This is the left arm of a pair of see-through eyeglasses: the body that lies along the head, hooks down behind the ear and holds three metal pieces.

Datum: outer edge of the joint face at hinge height; y back, z up, depth inward from the outer face, in mm.

- Joint face stops against the front over 3.3 × 7.6.
- Hinge leaf: y 1.5 to 7.5, depth 2.1 to 3.4, 4.2 tall, with a lip at y 1.5 to 2.5, depth 1.2 to 2.1; pivot at y 3, depth 6.
- Core: depth 1.2 to 2.1; 4 wide from y 2.5 to 41, then 1.3. It curves inward from y = 59.5 through 23° at radius 138.8, and drops from y = 93 through 32° at radius 40, plus 16 straight.
- Trim band at y = 44: 2.8 wide, 7.3 tall, centred at z = 0.2.
- Ear at y ≈ 95; outward push of 2 N at y = 115.
- Must not slip in the hair; warmed and reshaped by opticians.
- 50,000 a year.

The core, hinge and band all have to be anchored inside, so the arm is injection moulded round them in one shot. Tinted copolyester is clear and softens when an optician warms it.

The arm is 3.3 mm thick, which centres the core with 1.2 mm of cover on each side. Its outer face bows in at a radius of 140 mm, parallel to the core. It is 7.6 mm tall at the joint, slims to about 4 mm at the ear and widens into a paddle that spreads the pressure behind it.

Five slanted flutes on the paddle's inner face grip the hair. They are 0.3 mm deep, so 0.9 mm of cover remains.

The long edges are rounded to 1 mm. The joint face stays square, because it is the stop. At the band the arm is 7.2 mm tall, so the metal stands 0.05 mm proud and a seat in the mould can locate it.

CAD program (FreeCAD, mm):

```python
"""Left temple."""

import FreeCAD as App
import Part
from FreeCAD import Vector
from math import cos, radians, sin, sqrt

FAR = 120  # larger than any face that is trimmed
HALF_WIDTH, END_HALF = 72.5, 3.8  # to the endpiece's tip; half its height
END_R = 1
PIVOT_X, PIVOT_Y = 66.5, 3
BARREL_D, KNUCKLE, NUT_KNUCKLE = 3, 0.7, 1.4
HINGE_H = 4 * KNUCKLE + NUT_KNUCKLE
NECK_W, LEAF_TO, LEAF_T = 1.8, 7.5, 1.3  # the temple half's leaf lies along the core's blade
TEMPLE_T = 3.3
BOW_FROM, BOW_R, BOW_ANGLE = 59.5, 140, 23  # it curves in round the head
TIP_TOP, TIP_LOW, TIP_R = (137.3, -17.3), (137, -26.1), 1.3
BAND_Y, BAND_Z, BAND_W, BAND_H = 44, 0.2, 2.8, 7.3
BAND_T, BAND_LEG, BAND_HOOK, BAND_PROUD = 0.3, 2, 1.2, 0.05  # its hooked legs are moulded in
TEMPLE_TOP = [(0, END_HALF), (28, 3.8), (55, 3.7), (80, 2.9), (95, 1.8), (104, 0.2), (112, -3), (125, -9.8), TIP_TOP]
TEMPLE_LOW = [TIP_LOW, (128, -20.6), (120, -13.3), (110, -6.2), (100, -2.7), (90, -1.9), (75, -2.6), (60, -3.2),
              (BAND_Y, BAND_Z - BAND_H / 2 + BAND_PROUD), (28, -3.5), (0, -END_HALF)]
FLUTES, FLUTE_STEP, FLUTE_SLANT = 5, Vector(0, 2, -1.5), 30  # the paddle's grip; they run out over its top edge
FLUTE_FIRST, FLUTE_L, FLUTE_R, FLUTE_DEPTH = Vector(0, 14.5, -12), 10, 0.6, 0.3  # placed from the bow's end
CORE_T, CORE_FROM = 0.9, 2.5  # its square end butts against a lip of the hinge
CORE_DEPTH = (TEMPLE_T - CORE_T) / 2
BLADE_W, BLADE_TO, BLADE_POINT = 4, 41, 4
TAIL_W = 1.3
EAR_FROM, EAR_R, EAR_ANGLE, EAR_RUN = 93, 40, 32, 16
HATCHES, HATCH_MIDDLE, HATCH_PITCH, HATCH_SLANT = 14, 26, 2, 30
HATCH_L, HATCH_W, HATCH_DEPTH = 6, 0.2, 0.05
NECK = HALF_WIDTH - CORE_DEPTH - CORE_T - PIVOT_X  # from the pivot to the blade
HINGE_IN_TEMPLE, BAND_IN_TEMPLE = Vector(PIVOT_X - HALF_WIDTH, PIVOT_Y, 0), Vector(BAND_PROUD, BAND_Y, BAND_Z)


def temple_hinge():
    """Barrel, neck, the leaf along the core's blade, and the lip across the blade's end."""
    start = PIVOT_Y - BARREL_D / 2
    bottom = -HINGE_H / 2
    barrel = Part.makeCylinder(BARREL_D / 2, HINGE_H, Vector(0, 0, bottom))
    neck = Part.makeBox(NECK, NECK_W, HINGE_H, Vector(0, -NECK_W / 2, bottom))
    leaf = Part.makeBox(LEAF_T, LEAF_TO - start, HINGE_H, Vector(NECK - LEAF_T, -BARREL_D / 2, bottom))
    lip = Part.makeBox(CORE_T, CORE_FROM - start, HINGE_H, Vector(NECK, -BARREL_D / 2, bottom))
    return barrel.multiFuse([neck, leaf, lip]).removeSplitter()


def on_bow(under, angle, run=0):
    """A point at a depth under the outer face, at an angle of the bow, and a run along the tangent there."""
    a, r = radians(angle), BOW_R - under
    return Vector(-BOW_R + r * cos(a) - run * sin(a), BOW_FROM + r * sin(a) + run * cos(a), -FAR)


def temple_layer(depth, thickness):
    """A tall sheet that follows the left temple's bow, from a depth under its outer face inward."""
    inner = depth + thickness
    profile = Part.Wire([
        Part.Arc(on_bow(depth, 0), on_bow(depth, BOW_ANGLE / 2), on_bow(depth, BOW_ANGLE)).toShape(),
        Part.makePolygon([
            on_bow(depth, BOW_ANGLE),
            on_bow(depth, BOW_ANGLE, FAR),
            on_bow(inner, BOW_ANGLE, FAR),
            on_bow(inner, BOW_ANGLE),
        ]),
        Part.Arc(on_bow(inner, BOW_ANGLE), on_bow(inner, BOW_ANGLE / 2), on_bow(inner, 0)).toShape(),
        Part.makePolygon([
            on_bow(inner, 0),
            on_bow(inner, 0, -FAR),
            on_bow(depth, 0, -FAR),
            on_bow(depth, 0),
        ]),
    ])
    return Part.Face(profile).extrude(Vector(0, 0, 2 * FAR))


def on_ear(side, angle, run=0):
    """A point beside the tail's middle line, at an angle of the ear's bend, and a run along the tangent there."""
    a, r = radians(angle), EAR_R + side
    return Vector(-FAR, EAR_FROM + r * sin(a) + run * cos(a), -EAR_R + r * cos(a) - run * sin(a))


def core_blank():
    half = TAIL_W / 2
    profile = Part.Wire([
        Part.makePolygon([
            on_ear(-half, 0),
            Vector(-FAR, BLADE_TO + BLADE_POINT, -half),
            Vector(-FAR, BLADE_TO, -BLADE_W / 2),
            Vector(-FAR, CORE_FROM, -BLADE_W / 2),
            Vector(-FAR, CORE_FROM, BLADE_W / 2),
            Vector(-FAR, BLADE_TO, BLADE_W / 2),
            Vector(-FAR, BLADE_TO + BLADE_POINT, half),
            on_ear(half, 0),
        ]),
        Part.Arc(on_ear(half, 0), on_ear(half, EAR_ANGLE / 2), on_ear(half, EAR_ANGLE)).toShape(),
        Part.makeLine(on_ear(half, EAR_ANGLE), on_ear(half, EAR_ANGLE, EAR_RUN)),
        Part.Arc(
            on_ear(half, EAR_ANGLE, EAR_RUN),
            on_ear(0, EAR_ANGLE, EAR_RUN + half),
            on_ear(-half, EAR_ANGLE, EAR_RUN),
        ).toShape(),
        Part.makeLine(on_ear(-half, EAR_ANGLE, EAR_RUN), on_ear(-half, EAR_ANGLE)),
        Part.Arc(on_ear(-half, EAR_ANGLE), on_ear(-half, EAR_ANGLE / 2), on_ear(-half, 0)).toShape(),
    ])
    blank = Part.Face(profile).extrude(Vector(2 * FAR, 0, 0))

    def edges_at(y):
        return [e for e in blank.Edges if e.BoundBox.XLength > FAR and abs(e.CenterOfMass.y - y) < 0.01]

    blank = blank.makeFillet(BLADE_POINT, edges_at(BLADE_TO) + edges_at(BLADE_TO + BLADE_POINT))  # shoulders and neck
    return blank.makeFillet(CORE_T / 2, edges_at(CORE_FROM))


def core_hatch():
    """The crossed grooves that are coined into the blade's inner face."""
    groove = Part.makeBox(HATCH_DEPTH, HATCH_L, HATCH_W, Vector(0, -HATCH_L / 2, -HATCH_W / 2))
    grooves = []
    for slant in (HATCH_SLANT, -HATCH_SLANT):
        slanted = groove.rotated(Vector(0, 0, 0), Vector(1, 0, 0), slant)
        for k in range(HATCHES):
            y = HATCH_MIDDLE + (k - (HATCHES - 1) / 2) * HATCH_PITCH
            grooves.append(slanted.translated(Vector(-CORE_DEPTH - CORE_T, y, 0)))
    return grooves[0].multiFuse(grooves[1:]).removeSplitter()


def make_core():
    return core_blank().common(temple_layer(CORE_DEPTH, CORE_T)).cut(core_hatch())


def make_band():
    """A channel that wraps the temple's outer face and both its edges, and hooks into the plastic."""

    def block(inset):
        length, height = BAND_LEG - 2 * inset, BAND_H - 2 * inset
        shape = Part.makeBox(length, BAND_W, height, Vector(-BAND_LEG + inset, -BAND_W / 2, -height / 2))
        for x, radius in ((-inset, END_R - inset), (-BAND_LEG + inset, 2 * BAND_T - inset)):
            edges = [e for e in shape.Edges if e.BoundBox.YLength > BAND_W / 2 and abs(e.CenterOfMass.x - x) < 0.01]
            shape = shape.makeFillet(radius, edges)
        return shape

    mouth_h = BAND_H - 2 * BAND_HOOK
    mouth = Part.makeBox(BAND_LEG, BAND_W, mouth_h, Vector(-1.5 * BAND_LEG, -BAND_W / 2, -mouth_h / 2))
    return block(0).cut(block(BAND_T)).cut(mouth)


def make_flute():
    straight, slope = FLUTE_L / 2 - FLUTE_R, FLUTE_R * sqrt(0.5)
    start, end = Vector(0, -FLUTE_L / 2, 0), Vector(0, FLUTE_L / 2, 0)
    low, high = Vector(FLUTE_R, -straight, 0), Vector(FLUTE_R, straight, 0)
    profile = Part.Wire([
        Part.Arc(start, Vector(slope, -straight - slope, 0), low).toShape(),
        Part.makeLine(low, high),
        Part.Arc(high, Vector(slope, straight + slope, 0), end).toShape(),
        Part.makeLine(end, start),
    ])
    return Part.Face(profile).revolve(Vector(0, 0, 0), Vector(0, 1, 0), 360)


def round_tip(points, side):
    """A long edge of the outline, trimmed where the tip's round begins, and the arc from there to the tip's line."""
    curve = Part.BSplineCurve()
    curve.interpolate([Vector(-FAR, y, z) for y, z in points])
    edge = curve.toShape()
    corner = Vector(-FAR, *TIP_TOP)
    from_tip = Vector(0, TIP_LOW[1] - TIP_TOP[1], TIP_TOP[0] - TIP_LOW[0]).normalize()

    def inward(u):
        return edge.tangentAt(u).cross(Vector(side, 0, 0))

    def centre(u):
        return edge.valueAt(u) + inward(u) * TIP_R

    clear, close = 0.9 * edge.LastParameter, edge.LastParameter
    for _ in range(50):  # halve the span until the round touches the tip's line
        u = (clear + close) / 2
        if (centre(u) - corner).dot(from_tip) > TIP_R:
            clear = u
        else:
            close = u

    trimmed, middle = curve.toShape(0.0, clear), centre(clear)
    arc = Part.Arc(
        edge.valueAt(clear),
        middle - (inward(clear) + from_tip).normalize() * TIP_R,
        middle - from_tip * TIP_R,
    ).toShape()
    return trimmed, arc


def temple_outline():
    """The temple's side view; both long edges are drawn from the hinge to the tip."""
    top, top_arc = round_tip(TEMPLE_TOP, 1)
    low, low_arc = round_tip(TEMPLE_LOW[::-1], -1)
    tip = Part.makeLine(top_arc.Vertexes[-1].Point, low_arc.Vertexes[-1].Point)
    hinge_end = Part.makeLine(low.Vertexes[0].Point, top.Vertexes[0].Point)
    return Part.Wire([top, top_arc, tip, low_arc, low, hinge_end])


def make_temple():
    temple = Part.Face(temple_outline()).extrude(Vector(2 * FAR, 0, 0)).common(temple_layer(0, TEMPLE_T))
    rims = [e for e in temple.Edges if e.BoundBox.YLength > 0.05]  # the rims of both faces, but not the hinge end
    temple = temple.makeFillet(END_R, rims)

    grip = (App.Placement(Vector(-BOW_R, BOW_FROM, 0), App.Rotation(Vector(0, 0, 1), BOW_ANGLE))
            * App.Placement(Vector(BOW_R - TEMPLE_T - FLUTE_R + FLUTE_DEPTH, 0, 0), App.Rotation()))
    flute = make_flute()
    for k in range(FLUTES):
        flute.Placement = grip * App.Placement(
            FLUTE_FIRST + FLUTE_STEP * k, App.Rotation(Vector(1, 0, 0), FLUTE_SLANT))
        temple = temple.cut(flute)

    return (
        temple
        .cut(make_core())
        .cut(make_band().translated(BAND_IN_TEMPLE))
        .cut(temple_hinge().translated(HINGE_IN_TEMPLE))
        .removeSplitter()
    )


result = make_temple()
Part.show(result)
```
